Piston for a double-acting cylinder with a 32 mm bore, greased, up to 9 bar. From its front face, rearward, in mm:

- Magnet holder: flat hub 20.85 across presses on the front face.
- Rod: soft steel spigot, 7.97 across, right through. Its end can be upset, and no air may leak along it; an 8 x 1.5 O-ring is available.
- Rings to carry: split guide ring 32 x 29 x 4, and a two-way seal 32 x 24 x 3.
- Rear bumper: 22 across, 2.1 thick, with a bead 23.2 across and 0.8 high at its back. Its face meets the rear cover at 13.85 and must stand 0.8 proud of the piston.
- Air hole in the bore: 2 across, centred at 12.55 with the rod in; it must not be covered.

A stop can put 2.5 kN through the rod joint. The piston itself must never touch the bore.

I turn it from 6061-T6 and leave it uncoated, since only the guide ring and the seal touch the bore: at 31.5 mm the metal keeps a quarter of a millimetre of clearance all round. Outside, both ring grooves and the bore are cut in one chucking.

The guide groove is at the front, then a 1.2 mm land, then the seal groove, 24 mm across and 3.15 mm wide. The last 2 mm are turned down to 29 mm, so air from the hole gets round the piston at rest.

The O-ring sits in a 10.3 mm counterbore at the front, squeezed to 1.17 mm. At the other end a countersink from 8 to 10 mm takes the riveted spigot. Its projected area is 28.3 mm², so 2.5 kN bears with 88 MPa, well within the alloy. The recess round it is 1.3 mm deep and undercut to 23.4 mm, and holds the bumper by its bead.

The part in build123d (millimetres):

```python
"""Piston. Its front face is z = 0"""

from build123d import *

BORE = 32
STROKE = 10
EDGE = 0.3  # broken edges and lead-ins
REAR_STEP_AT = 39.3
INNER_FACE_AT = 8.5  # of the front cover
SEAL_GROOVE_WIDTH = 3.15  # rod seal and piston seal
RING_GROOVE_WIDTH = 2
SPIGOT_HOLE = 8
RIVET_D = 10
BUMPER_D = 22
BUMPER_THICK = 2.1
RECESS_DEPTH = 1.3
UNDERCUT_D = 23.4
UNDERCUT_WIDTH = 0.9
RELIEF_D = 29  # both ends of the pack, under the airways
RELIEF_LENGTH = 2
MAGNET_THICK = 4
MAGNET_PLAY = 0.15  # on the hub and along it, so that riveting can't crack it
PISTON_D = 31.5
GUIDE_LAND = 1
GUIDE_GROOVE_D = 29
GUIDE_GROOVE_WIDTH = 4
SEAL_LAND = 1.2
PISTON_GROOVE_D = 24
SPIGOT_RING_SEAT = 10.3
BUMPER_PROUD = BUMPER_THICK - RECESS_DEPTH
HOLDER_AT = INNER_FACE_AT + STROKE + BUMPER_PROUD
HOLDER_LENGTH = RELIEF_LENGTH + MAGNET_THICK + MAGNET_PLAY
PISTON_AT = HOLDER_AT + HOLDER_LENGTH
PISTON_LENGTH = REAR_STEP_AT - BUMPER_PROUD - PISTON_AT
SEAL_GROOVE_FROM = GUIDE_LAND + GUIDE_GROOVE_WIDTH + SEAL_LAND
RIVET_SINK = (RIVET_D - SPIGOT_HOLE) / 2


def outline(plane, *corners):
    with BuildSketch(plane) as sketch:
        with BuildLine():
            Polyline(*corners, close=True)
        make_face()
    return sketch.sketch


def half_section(*corners):
    """What is revolved about z, from (diameter, z) corners."""
    return outline(Plane.XZ, *[(d / 2, z) for d, z in corners])


def band(inside, outside, start, width):
    """The half section of a plain ring or groove."""
    return half_section((inside, start), (outside, start), (outside, start + width), (inside, start + width))


back, step, floor = PISTON_LENGTH, PISTON_LENGTH - RELIEF_LENGTH, PISTON_LENGTH - RECESS_DEPTH
with BuildPart() as piston:
    revolve(half_section(
        (0, 0), (PISTON_D - 2 * EDGE, 0), (PISTON_D, EDGE), (PISTON_D, step - EDGE), (PISTON_D - 2 * EDGE, step), (RELIEF_D, step),
        (RELIEF_D, back - EDGE), (RELIEF_D - 2 * EDGE, back), (0, back)), Axis.Z)
    # O-ring seat, bore, countersink for the rivet head and recess for the bumper
    revolve(half_section(
        (0, 0), (SPIGOT_RING_SEAT + 2 * EDGE, 0), (SPIGOT_RING_SEAT, EDGE), (SPIGOT_RING_SEAT, RING_GROOVE_WIDTH),
        (SPIGOT_HOLE, RING_GROOVE_WIDTH), (SPIGOT_HOLE, floor - RIVET_SINK), (RIVET_D, floor), (BUMPER_D, floor),
        (BUMPER_D, back - EDGE / 2), (BUMPER_D + EDGE, back), (0, back)), Axis.Z, mode=Mode.SUBTRACT)
    revolve(band(0, UNDERCUT_D, floor, UNDERCUT_WIDTH), Axis.Z, mode=Mode.SUBTRACT)
    revolve(band(GUIDE_GROOVE_D, BORE, GUIDE_LAND, GUIDE_GROOVE_WIDTH), Axis.Z, mode=Mode.SUBTRACT)
    revolve(band(PISTON_GROOVE_D, BORE, SEAL_GROOVE_FROM, SEAL_GROOVE_WIDTH), Axis.Z, mode=Mode.SUBTRACT)

result = piston.part
```
